Besides its two wheels, a small robot stands on a sliding foot in front, and an identical one behind catches it when it tips. Heights are from the underside of the floor plate that the foot hangs from.

The plate is 3 mm thick with a 3.4 mm hole. Paper lies 2.5 mm below it at the front. At the rear the foot sits in a round recess, 5.4 mm across and 0.5 mm deep; the plate is raised there, so that it is 3 mm thick over the recess too.

The foot slides on paper at 92 mm/s in any direction, over the edges of sheets, and should drag little. It carries at most 1.4 N while driving, but a child may lean 70 N on it.

It is fitted from below by hand, with no tool and no loose part, and must not fall out afterwards, since it is small enough to swallow. 400,000 a year.

A foot that slides for its whole life wants acetal, and acetal also bends well enough to snap in. So the piece is a button with two barbed prongs.

The button is 5 mm across and 2.5 mm high, with a round nose that rides over paper edges from any side. Its shoulder bears on the plate round the hole: 70 N on the 8.6 mm² that the slit leaves is about 8 MPa.

The barbs stand 0.4 mm past the hole's edge, so each prong must bend by that much. A 1.2 mm slit gives them the room. I run it 1.1 mm down into the button, so that the roots give a little too. A prong 1 mm thick and 3.2 mm long then strains by at most 1.5 x 1 x 0.4 / 3.2², or 6%, which acetal should bear for a single fitting.

The barbs sit 3.2 mm above the shoulder, 0.2 mm over the plate, so they always snap home. The prongs have flat sides, and the mould parts along the axis, square to the slit.

CAD program (FreeCAD, mm):

```python
"""Skid. A round-nosed button on two barbed prongs; its shoulder lies on z = 0"""

import math

import FreeCAD as App
import Part
from FreeCAD import Vector

PLAY = 0.1  # a side, between mouldings that sit in each other
BODY_X = 21.2
CHASSIS_ROWS = [(2.5, 19.4, -24.2, 38.8), (3.3, 20.2, -25.1, 39.8), (5, 20.7, -25.7, 40.7), (9, 21, -26.6, 41.5), (14, BODY_X - 0.1, -27.4, 41.8), (18.5, BODY_X, -27.7, 42)]
SKID_D, SKID_STEM, SKID_GRIP, SKID_BARB, SKID_SLIT = 5, 3.2, 3, 0.5, 1.2

high, stem, grip = CHASSIS_ROWS[0][0], SKID_STEM / 2, SKID_GRIP + 2 * PLAY

# half profile in the YZ plane, turned about Z
start, end = Vector(0, 0, -high), Vector(0, SKID_D / 2, -0.4)
radius = SKID_D / 2 + 0.04
chord = end - start
sagitta = radius - math.sqrt(radius**2 - (chord.Length / 2) ** 2)
outward = Vector(0, chord.z, -chord.y).normalize()
nose = Part.Arc(start, (start + end) * 0.5 + outward * sagitta, end).toShape()
outline = Part.makePolygon([
    end,
    Vector(0, SKID_D / 2, 0),
    Vector(0, stem, 0),
    Vector(0, stem, grip),
    Vector(0, stem + SKID_BARB, grip),
    Vector(0, stem + SKID_BARB, grip + 0.3),
    Vector(0, stem - 0.1, grip + 1.2),
    Vector(0, 0, grip + 1.2),
    start,
])
profile = Part.Face(Part.Wire([nose] + outline.Edges))
skid = profile.revolve(Vector(0, 0, 0), Vector(0, 0, 1), 360)

# the prongs' flat sides
flat = stem - 0.4
sides = [
    Part.makeBox(2 * SKID_D, SKID_D - flat, 6, Vector(-SKID_D, y, 0))
    for y in (flat, -SKID_D)
]

# the slit between the prongs, with a round bottom
r, bottom, top = SKID_SLIT / 2, -0.5, 6.5
round_end = Part.Arc(
    Vector(-r, -SKID_D, bottom),
    Vector(0, -SKID_D, bottom - r),
    Vector(r, -SKID_D, bottom),
).toShape()
walls = Part.makePolygon([
    Vector(r, -SKID_D, bottom),
    Vector(r, -SKID_D, top),
    Vector(-r, -SKID_D, top),
    Vector(-r, -SKID_D, bottom),
])
slit = Part.Face(Part.Wire([round_end] + walls.Edges)).extrude(Vector(0, 2 * SKID_D, 0))

for tool in sides + [slit]:
    skid = skid.cut(tool)

result = skid.removeSplitter()
Part.show(result)
```
